- Purpose: fixed to a hinged steel guard hood, it lets a lock hold the hood shut and sense that it is shut.
- Datum: X = 0 at the lock's front face, Y = 0 at the hood's rear wall, Z = 0 at the height of the lock's bolt.
- Hood wall: 2 mm steel at Y = 0, from X = 8 onward and from Z = -20 to 50. The flag is fixed to it permanently.
- Lock bolt: 8 in diameter, at Y = 58; it comes out along X by 7.
- Sensing head: over Y = 48 to 68 and X = 0 to 6, underside at Z = 11. It needs a steel edge close below.
- Hinge barrel: begins at X = 35, near Z = -20.
- Load: about 260 N vertically at the bolt, when someone pulls at the locked hood.
- Needed: 40 a year, for indoor use.

The flag must reach 58 mm out from the hood to meet the bolt, and lie flat before the lock. An L folded from one strip does both: a foot of 30 is welded along the hood wall, and an upright of 70 stands across the bolt's path.

The strip is 20 wide, so its upper edge lies 1 mm under the sensing head. The upright stands 1 mm off the lock's face and is 4 thick, so the bolt goes right through it and 2 mm beyond. The hole is 10, which gives the bolt 1 mm all round for the hinge's play.

The worst place is the short piece of foot between fold and weld, which the pull twists with 260 x 56 = 14.6 N m. In a section of 20 x 4 that is about 155 MPa of shear. S235 would yield at about 136, so I use S355, which holds to about 205. It is laser cut and folded once.

CAD program (OpenSCAD, mm):

```openscad
// Hood flag. The guard lock's bolt goes through it, and the lock's head senses its upper edge.
// X = 0 here is the upright's face toward the lock, which is X = 1 in the brief; Y and Z are as in the brief

$fn = 96;

GUARD_HALF = 62;
FLAG_L = 70;
FLAG_FOOT = 30;
FLAG_W = 20;
FLAG_T = 4;
FLAG_GAP = 1;
LOCK_BOLT_Y = 120;
LOCK_BOLT_D = 8;
eps = 0.01;

function arc(r, middle, from, to, steps = $fn / 4) =
    [for (i = [0 : steps])
        let (a = from + (to - from) * i / steps)
        middle + r * [cos(a), sin(a)]];

t = FLAG_T;
bend = [2 * t, 2 * t];

module outline() {
    polygon(concat(
        [[FLAG_FOOT, 0]],
        arc(2 * t, bend, 270, 180),
        [[0, FLAG_L], [t, FLAG_L]],
        arc(t, bend, 180, 270),
        [[FLAG_FOOT, t]]
    ));
}

module flag() {
    difference() {
        linear_extrude(FLAG_W, center = true)
            outline();
        translate([-eps, LOCK_BOLT_Y - GUARD_HALF, 0])
            rotate([0, 90, 0])
                cylinder(d = LOCK_BOLT_D + 2 * FLAG_GAP, h = t + 2 * eps);
    }
}

flag();
```
